A servo motor's front shield ties its housing to the machine and carries the drive-end bearing, loaded with 2.2 kN; 1,000 a year, in coolant mist. Back from the flange face: a 130 mm spigot 3.5 proud and four M10 x 20 bolts, entered from behind, on a 165 circle at 45°; a seal carrier 79 across from 4 to 8 and 54 across to 13.5, on four M4 on a 64 circle; a 40 x 80 x 18 bearing from 20, which locates the rotor; a winding head 118 across from 49; the stator from 76. At 60 it meets the housing: 155 square with 18 chamfers, 136 bore, four M8 x 25 on the same 165 circle, a 4 mm dowel at x 25, y -72, and eight water holes at 2.5 bar, 42.5 and 67 from the centre lines, each with an O-ring sunk in the housing's face. An M8 eye on top lifts the 32 kg motor.

Flange bolts and housing screws share one circle, so one pocket in each corner serves both. It runs from 10 to 48 mm behind the face. Its 38 mm pass an M8 x 25 with its head, 33 mm together, and leave 10 mm of flange and 12 mm under the M8 heads.

With pockets outside and a hollow inside, the shield is gravity die cast in A356, with a slide for each corner, then turned at both ends. Square end faces would grip the slides, so the pockets' are cast with 2° of draft, which leaves 0.9 mm of metal over their depth of 25 mm. Another 0.5 mm lets them clean up: an end mill, entered from the corner, takes off up to 1.4 mm and leaves a square strip 21.4 mm wide under the heads. The bearing sits in a 96 mm hub with 8 mm of wall, and four ribs run from it toward the bolts. The load of 2.2 kN over 80 x 18 mm is only 1.5 MPa. A shoulder in front and a circlip behind hold the bearing both ways. The hub stops 3 mm short of the winding head.

The rear spigot continues as a 134 mm skirt to 0.5 mm from the stator, which therefore can creep forward no further than that. The rear face stays flat over the water holes.

The model, in CadQuery:

```python
"""Front shield, built about the motor's axis.

z = 0 is the flange face, +Z points toward the machine and Y toward the top, so what lies behind the face has a negative z.
Names that end in _X are stations along this Z.
"""

import math
import cadquery as cq

FRAME, CORNER, CORNER_R = 155, 18, 1  # square section, its chamfers, and their edges
HALF = FRAME / 2
FRONT_LENGTH = 60
LEAD = 0.6  # lead-in of bores and spigots
DRAFT = 2
REGISTER_PLAY = 0.08
PITCH = {2.5: 0.45, 3: 0.5, 4: 0.7, 5: 0.8, 6: 1, 8: 1.25, 10: 1.5, 12: 1.75}
TAP_DRILL = {2.5: 2.05, 3: 2.5, 4: 3.3, 5: 4.2, 6: 5, 8: 6.8, 10: 8.5, 12: 10.2}
CLEARANCE = {2.5: 2.7, 3: 3.4, 4: 4.5, 5: 5.5, 6: 6.6, 8: 9, 10: 11}
RUN_OUT = 2  # pitches of drilled hole under a blind thread
GLAND_DEPTH = 1.4
SPIGOT_GLAND = 2.65
SPIGOT_D, SPIGOT_HEIGHT, SPIGOT_INSIDE = 130, 3.5, 122
BOLT_CIRCLE, FLANGE = 165, 10
POCKET_LENGTH, POCKET_FLOOR, POCKET_CROWN, POCKET_R, POCKET_GROOVE = 38, 78.5, 160, 5, 10.7
POCKET_STOCK = 0.5  # metal on the pockets' cast ends at the mouth; their draft adds to it farther in
LIFT_AT, LIFT_DEPTH = (-18, -12), 13.5  # M8 for a DIN 580 eye bolt: across, station
REGISTER_D = 136
REGISTER_LENGTH = 7
REGISTER_GLAND = 1.8
DOWEL_SLIP = 4.1
DOWEL_AT = (25, -72)
DOWEL_DEPTH = 5.5
SKIRT_D, SKIRT_GAP = 134, 0.5  # the front shield's skirt shuts the stator in against its shoulder
STACK_X = -76
FRONT_BEARING = (40, 80, 18)
FRONT_BEARING_X = -20
BORE_CLIP = dict(groove=83.5, slot=2.65, thick=2.5, lug=8.5, back=7, hole=3, gap=10)  # DIN 472 80
RECESS_D, RECESS_DEPTH = 80, 8
CARRIER_HUB = 54
CARRIER_CIRCLE = 64
CARRIER_THREAD = 7.2
FRONT_WALL, FRONT_HUB_D, FRONT_HUB_X, FRONT_ROOM_D, FRONT_RELIEF_D = 10, 96, -46, 127, 72
RIB, RIB_R, FRONT_RIBS, FRONT_RIB_X, CAST_R, FRONT_ROOM_R = 5, 1.6, 4, -38, 3, 8


def polar(radius, angle):
    return radius * math.cos(math.radians(angle)), radius * math.sin(math.radians(angle))


def circle_of(diameter, count=4, start=45):
    return [polar(diameter / 2, start + 360 * k / count) for k in range(count)]


def lean(height, angle=DRAFT):
    return height * math.tan(math.radians(angle))


def turn(points):
    """Revolves a section of (radius, z) about Z."""
    return cq.Workplane("XZ").polyline(points).close().revolve(360, (0, 0, 0), (0, 1, 0))


def level(z):
    return cq.Workplane("XY", origin=(0, 0, z))


def tap(places, size, depth):
    """A blind thread and its drilled hole, down from the places on a workplane."""
    thread = places.circle(size / 2).extrude(-depth)
    return thread.union(places.circle(TAP_DRILL[size] / 2).extrude(-depth - RUN_OUT * PITCH[size]))


def drafted_rib(hub, wall, root, tip):
    """A drafted rib along X, between the diameters of a hub and of the wall round it."""
    length, height = (wall - hub) / 2 + 2, root - tip + 1
    return (
        level(tip).center((hub + wall) / 4, 0).rect(length, RIB)
        .workplane(offset=height).rect(length + 2 * lean(height), RIB + 2 * lean(height))
        .loft()
    )


FLANGE_BOLTS = circle_of(BOLT_CIRCLE)


def ring_groove(inner, outer, z0, z1):
    return turn([(inner / 2, z0), (outer / 2, z0), (outer / 2, z1), (inner / 2, z1)])


def register(z, way):
    """The spigot that centres a shield in the housing, from its face at z toward +Z or -Z."""
    r = (REGISTER_D - REGISTER_PLAY) / 2
    return [(r - LEAD, z + way * REGISTER_LENGTH), (r, z + way * (REGISTER_LENGTH - 2 * LEAD)), (r, z)]


def register_gland(z, way):
    return ring_groove(REGISTER_D - 2 * GLAND_DEPTH, REGISTER_D, z + way * REGISTER_GLAND, z + way * (REGISTER_GLAND + SPIGOT_GLAND))


def corner_pocket():
    """Room for the flange bolt and the housing screw, in the corner that lies along X.

    Its ends are cast with draft for the slide, and milled square under the heads.
    """
    mouth = math.sqrt(2) * (HALF - CORNER / 2)
    ends = [(x, POCKET_STOCK + lean(mouth - x)) for x in (0, FRAME)]
    cast = [(x, -FLANGE - metal) for x, metal in ends] + [(x, metal - FLANGE - POCKET_LENGTH) for x, metal in ends[::-1]]
    room = (
        level(-FLANGE).center(HALF + 10, 0).rect(40, 100).extrude(-POCKET_LENGTH)
        .cut(level(-FLANGE).center(POCKET_FLOOR - POCKET_CROWN, 0).circle(POCKET_CROWN).extrude(-POCKET_LENGTH))
        .intersect(cq.Workplane("XZ").polyline(cast).close().extrude(HALF, both=True))
        .edges("not %LINE").fillet(POCKET_R)
    )
    # the groove, with its ends milled out to the corner
    groove = level(-FLANGE).center(BOLT_CIRCLE / 2 + 10, 0).slot2D(20 + 2 * POCKET_GROOVE, 2 * POCKET_GROOVE).extrude(-POCKET_LENGTH)
    return room.union(groove)


FRONT_END = STACK_X + SKIRT_GAP
FRONT_REGISTER = [(SKIRT_D / 2 - LEAD, FRONT_END), (SKIRT_D / 2, FRONT_END + LEAD), (SKIRT_D / 2, -FRONT_LENGTH - REGISTER_LENGTH), *register(-FRONT_LENGTH, -1)]
FRONT_BEARING_BACK = FRONT_BEARING_X - FRONT_BEARING[2]
FRONT_FACE = [(SPIGOT_INSIDE / 2 + 1, SPIGOT_HEIGHT), (SPIGOT_INSIDE / 2, 0), (RECESS_D / 2 + LEAD, 0), (RECESS_D / 2, -LEAD), (RECESS_D / 2, -RECESS_DEPTH), (CARRIER_HUB / 2 + LEAD, -RECESS_DEPTH)]
FRONT_SPIGOT = [(SPIGOT_D / 2 - LEAD, SPIGOT_HEIGHT), (SPIGOT_D / 2, SPIGOT_HEIGHT - LEAD), (SPIGOT_D / 2, 0)]
CARRIER_MOUTH = (CARRIER_HUB / 2, -RECESS_DEPTH - 2 * LEAD)
FRONT_SEAT = [(FRONT_BEARING[1] / 2 + LEAD, FRONT_HUB_X), (FRONT_BEARING[1] / 2, FRONT_HUB_X + LEAD), (FRONT_BEARING[1] / 2, FRONT_BEARING_X), (FRONT_RELIEF_D / 2, FRONT_BEARING_X),
              (FRONT_RELIEF_D / 2, FRONT_BEARING_X + 1), (CARRIER_HUB / 2, FRONT_BEARING_X + 1), CARRIER_MOUTH]


def front_room():
    """The cast hollow round the front hub and the winding head."""
    room = turn([(0, FRONT_END), (FRONT_ROOM_D / 2, FRONT_END), (FRONT_ROOM_D / 2 - lean(-FRONT_END - FRONT_WALL), -FRONT_WALL),
                 (FRONT_HUB_D / 2 + lean(-FRONT_HUB_X - FRONT_WALL), -FRONT_WALL), (FRONT_HUB_D / 2, FRONT_HUB_X), (0, FRONT_HUB_X)])
    room = room.edges(">Z").edges(cq.selectors.RadiusNthSelector(0)).fillet(CAST_R)
    return room.edges(">Z").edges(cq.selectors.RadiusNthSelector(-1)).fillet(FRONT_ROOM_R)


def meets_casting(edge):
    """True for the edges where the diagonal ribs run into the hub, the wall and the floor."""
    c = edge.Center()
    along = (abs(c.x) + abs(c.y)) / math.sqrt(2)
    across = abs(abs(c.x) - abs(c.y)) / math.sqrt(2)
    on_rib = FRONT_HUB_D / 2 < along < FRONT_ROOM_D / 2 and across < RIB and FRONT_RIB_X - 0.01 < c.z < -FRONT_WALL + 0.01
    tip_side = across > RIB / 4 and c.z < FRONT_RIB_X + 0.01
    return on_rib and not tip_side


# body
shield = (
    cq.Workplane("XY").rect(FRAME, FRAME).extrude(-FRONT_LENGTH)
    .edges("|Z").chamfer(CORNER)
    .edges("|Z").fillet(CORNER_R)
)
pocket = corner_pocket()
for angle in (45, 135, 225, 315):
    shield = shield.cut(pocket.rotate((0, 0, 0), (0, 0, 1), angle))
shield = (
    shield
    .union(turn([(0, 0), (0, SPIGOT_HEIGHT), *FRONT_SPIGOT]))
    .union(turn([(0, -FRONT_LENGTH), (0, FRONT_END), *FRONT_REGISTER]))
    .cut(front_room())
)

# ribs, filleted where they meet the casting
rib = drafted_rib(FRONT_HUB_D, FRONT_ROOM_D, -FRONT_WALL, FRONT_RIB_X)
for k in range(FRONT_RIBS):
    shield = shield.union(rib.rotate((0, 0, 0), (0, 0, 1), 45 + 360 * k / FRONT_RIBS))
shield = shield.edges().filter(meets_casting).fillet(RIB_R)

# turned faces, bores and grooves
shield = (
    shield
    .cut(turn([(0, SPIGOT_HEIGHT), *FRONT_FACE, *FRONT_SEAT[::-1], (0, FRONT_HUB_X)]))
    .cut(register_gland(-FRONT_LENGTH, -1))
    .cut(ring_groove(CARRIER_HUB, BORE_CLIP["groove"], FRONT_BEARING_BACK, FRONT_BEARING_BACK - BORE_CLIP["slot"]))
)

# holes
shield = (
    shield
    .cut(level(0).pushPoints(FLANGE_BOLTS).circle(CLEARANCE[10] / 2).extrude(-FLANGE))
    .cut(level(-FRONT_LENGTH).pushPoints(FLANGE_BOLTS).circle(CLEARANCE[8] / 2).extrude(FRONT_LENGTH - FLANGE - POCKET_LENGTH))
    .cut(level(-FRONT_LENGTH).pushPoints([DOWEL_AT]).circle(DOWEL_SLIP / 2).extrude(DOWEL_DEPTH))
    .cut(tap(level(-RECESS_DEPTH).pushPoints(circle_of(CARRIER_CIRCLE)), 4, CARRIER_THREAD))
    .cut(tap(cq.Workplane("ZX", origin=(LIFT_AT[0], HALF, LIFT_AT[1])), 8, LIFT_DEPTH))
)

result = shield
```
